Fifty-two punches, each 24 x 5 mm and 10 mm apart in one row, slot a crowned aluminium slat. This piece guides the strip off them: it presses on the crown while they cut and holds the strip back as they withdraw with 47 kN in all, falling to 38 kN as they leave it. It sits in a sprung steel plate, in a pocket 21 mm deep. Measured from the middle of the row, the pocket runs from −32 to +20 mm across the row and ±267 mm along it, and 0.02 mm further on every side for play; its corners have a radius of 3.5 mm. Below its floor, 14 mm thick, an opening 26 mm wide and 524 mm long lets the punches through. The crown's top is level with the plate's face; it falls away on a 59.3 mm radius and is flat from 265 mm on. The piece must come out from the plate for replacement. Two a year.

The slots clear the punches by 0.08 mm a side, which leaves webs of only 4.84 mm between them. They rub on punches and strip, so the piece is D2 at 56 HRC. It is drilled and tapped soft, stress relieved and hardened in air to stay straight, then ground and wire cut inside and out.

A ridge 32 mm wide stands 1.2 mm beyond the plate's face. Hollowed to the crown's radius, it bears on the middle 24 mm of the slat. It runs out at 1 in 4 to the flat ends.

Strip pull presses the piece into its pocket, so the screws only keep it there. The floor is 19 mm wide on one side of the opening and 7 mm on the other. Five M5 screws from behind go into the wide side, where their 10 mm head recesses fit.

CAD program (build123d, mm):

```python
"""Ladder insert."""

from build123d import *

def rect(w, h, x=0, y=0):
    return [(x - w / 2, y - h / 2), (x + w / 2, y - h / 2), (x + w / 2, y + h / 2), (x - w / 2, y + h / 2)]


STRIPPER_T = 35
BACKING_T, PLATE_T = 16, 30
STROKE, RESERVE = 9.5, 4.5
TRAVEL = STROKE + RESERVE
PLATE_TOP = BACKING_T + PLATE_T
STRIPPER_Z = PLATE_TOP + TRAVEL
FACE = STRIPPER_Z + STRIPPER_T
CORNER_R = 3.5
EDGE = 1
STRIPPER_PLAY = 0.08
CORE = {5: 4.2, 6: 5, 8: 6.8, 10: 8.5, 12: 10.2, 16: 14, 24: 21}  # tap drills
RUN_OUT = {5: 2.5, 6: 3, 8: 4, 10: 5, 12: 6, 24: 9}  # drilled beyond a blind thread
RIB_L = 534
CROWN_W = 52
CROWN_H = 6
RAMP, RAMP_FOOT = 4, 265  # every form runs out at 1 in 4, which stretches the metal 3%, and is at strip level from this y on
PLATE_W = 800
RUNG_PITCH = 10
RUNGS = 52
RUNG_Y = [(k - (RUNGS - 1) / 2) * RUNG_PITCH for k in range(RUNGS)]
BLADE_W, BLADE_T = 24, 5
INSERT_W, INSERT_OFFSET, RIDGE_W, RIDGE_H, RIDGE_PROUD = 52, -6, 32, 8, 1.2
INSERT_Z = 74
INSERT, INSERT_T = rect(INSERT_W, RIB_L, INSERT_OFFSET), FACE + RIDGE_PROUD - INSERT_Z
INSERT_SCREWS = [(-23, y) for y in range(-240, 241, 120)]
INSERT_THREAD = 8.5
UP, DOWN = (Align.CENTER, Align.CENTER, Align.MIN), (Align.CENTER, Align.CENTER, Align.MAX)


def back(points, z):
    """Places at height z, as seen from the ram."""
    return [Location((x, y, z), (180, 0, 0)) for x, y in points]


def holes(places, d, depth):
    with Locations(*places):
        Cylinder(d / 2, depth, align=DOWN, mode=Mode.SUBTRACT)


def tapped(places, d, depth):
    holes(places, CORE[d], depth + RUN_OUT[d])
    holes(places, d, depth)


def rounded(outlines, z=0, play=0):
    """The outlines as one sketch at height z, with round corners."""
    with BuildSketch(Plane.XY.offset(z)) as s:
        for points in outlines:
            Polygon(*points, align=None)
        fillet(s.vertices(), CORNER_R)
        if play:
            offset(amount=play)
    return s.sketch


def arc_radius(width, depth):
    return (width ** 2 / 4 + depth ** 2) / (2 * depth)


def hollow(floor):
    radius = arc_radius(CROWN_W, CROWN_H)
    with Locations((0, 0, floor + radius)):
        Cylinder(radius, PLATE_W, rotation=(90, 0, 0), mode=Mode.SUBTRACT)


def ramps(plane, foot, level):
    """Runs a form out to strip level on both sides."""
    rise = CROWN_H + 1
    with BuildSketch(plane) as s:
        Polygon((foot - RAMP * rise, level + rise), (foot, level), (PLATE_W, level), (PLATE_W, level + rise), align=None)
        mirror(about=Plane.YZ)
    extrude(s.sketch, PLATE_W, both=True, mode=Mode.SUBTRACT)


with BuildPart() as p:
    extrude(rounded([INSERT]), INSERT_T - RIDGE_H)
    Box(RIDGE_W, RIB_L, INSERT_T, align=UP)
    chamfer(p.edges().group_by(Axis.Z)[0], EDGE)
    hollow(INSERT_T - RIDGE_PROUD)
    ramps(Plane.YZ, RAMP_FOOT, INSERT_T - RIDGE_PROUD)
    with Locations(*[(0, y) for y in RUNG_Y]):
        Box(BLADE_W + 2 * STRIPPER_PLAY, BLADE_T + 2 * STRIPPER_PLAY, INSERT_T, align=UP, mode=Mode.SUBTRACT)
    tapped(back(INSERT_SCREWS, 0), 5, INSERT_THREAD)

result = p.part
```
